We need the piece that ends the swing of a robot's turret, yet lets it reach 180° either way. It slides in a straight slot in the base, 408 mm long, 36 wide and 32 deep. All places count from the middle of the slot's floor.

- A bolted bar covers the slot's outer side, from 9 mm outboard of the centreline; its underside is 32 up. A gear unit behind the inner wall leaves no room for a second bar.
- A crush tube, 30 mm square, lies on the floor at each end, starting 110 mm from the middle. It folds at 65 kN.
- The turret's dog is up to 30 mm wide, narrows downwards by 1.5° a side, and passes on a radius of about 286 mm. Its underside is 63 up, and it reaches from 16 mm inboard of the centreline outwards. At 180° it stands over the middle.
- The turret's ceiling is 88 up.

Make 1,500 a year.

The stop has to give way, then push a tube. It is a foot with a head, milled in one piece from C45 flat bar.

The head is 50 mm long, so the dog shoves it (50 + 30) / 2 = 40 mm aside to reach 180°. The foot is 120 long and leaves 110 - 60 = 50 mm of slide; the last 10 mm allow about 2° of overrun.

The foot, 35.6 x 31.6, has 0.4 mm of play in the slot and under the bar. The head is 25.6 thick and flush with the foot's inner side, so 8.8 mm of foot stays under the bar. At 82 high it overlaps the dog by 19 mm and clears the ceiling by 6.

As the dog is wider higher up, it bears on the head's top edge. In a crash the foot's length limits the lift on the bar to about 65 × (82 - 15) / 120 = 36 kN. The head's root sees 65,000 × 50.4 / (25.6 × 50² / 6) = 307 MPa. Mild steel would bend; C45 is near its yield, so inspect the stop after a crash.

The model, in OpenSCAD:

```openscad
// J1 stop. The gib holds its foot in the base's slot, and the turret's dog pushes its head.

$fn = 96;

J1_STOP_FOOT = [120, 35.6, 31.6];
J1_STOP_HEAD = [50, 25.6, 82];

length = J1_STOP_FOOT[0];
width = J1_STOP_FOOT[1];
foot = J1_STOP_FOOT[2];
head = J1_STOP_HEAD[0];
narrow = J1_STOP_HEAD[1];
height = J1_STOP_HEAD[2];

module stop() {
    translate([-length / 2, -width / 2, 0])
        cube([length, width, foot]);
    translate([-head / 2, -width / 2, 0])
        cube([head, narrow, height]);
}

union() {
    stop();
}
```
